In a small oil-filled shock absorber, this part parts the oil from the air above it and makes room for the rod as it enters. The body's top rim, the datum, is a ring of 9 mm inside and 10.9 mm outside diameter. The screwed cap, 11.25 mm in bore there, stops with its shoulder 0.8 mm above the rim; over the shoulder is a closed air space about 9 mm wide and 4.7 mm high. A 3 mm rod enters by 26 mm, and its end then stands 1.3 mm below the rim. The oil is 200 cSt silicone, the strokes are fast, and the truck takes eight: 400,000 a year.

The entering rod displaces π/4 x 3² x 26 = 184 mm³ of oil. Something soft has to give way by that much and also seal the rim, so I make both in one piece of nitrile rubber, which silicone oil does not attack.

The flange is 11 mm across and 1.02 mm thick. The cap closes to 0.8 mm, which squeezes it by about a fifth and seals oil and air without a separate ring.

The middle is a dish 0.9 mm thick that hangs 1.6 mm into the bore. It starts low, so it can turn upward before it has to stretch much. The air above, about 330 mm³, is squeezed to a little under half.

At full stroke the rod's end comes 0.3 mm higher than the resting dish's underside. That works because the oil has lifted the dish by then, so the shock must be filled without air. The part is compression moulded and parted at its flange.

The model, in CadQuery:

```python
"""Shock diaphragm. Heights run from the middle of the shock's upper eye, the rod toward -z; the body's top rim lies at BODY_TOP."""

import cadquery as cq

BODY_TOP = -13.3

CAP_SHOULDER = BODY_TOP + 0.8

diaphragm = (
    cq.Workplane("XZ")
    .polyline([
        (0, BODY_TOP - 1.6),
        (3.6, BODY_TOP - 1.6),
        (4.3, BODY_TOP),
        (5.5, BODY_TOP),
        (5.5, CAP_SHOULDER + 0.22),
        (3.7, CAP_SHOULDER + 0.22),
        (3, BODY_TOP - 0.7),
        (0, BODY_TOP - 0.7),
    ])
    .close()
    .revolve(360, (0, 0), (0, 1))
    .edges("%CIRCLE").edges(cq.selectors.RadiusNthSelector(0)).fillet(0.4)
    .faces("<Z").edges("%CIRCLE").fillet(0.9)
)

result = diaphragm
```
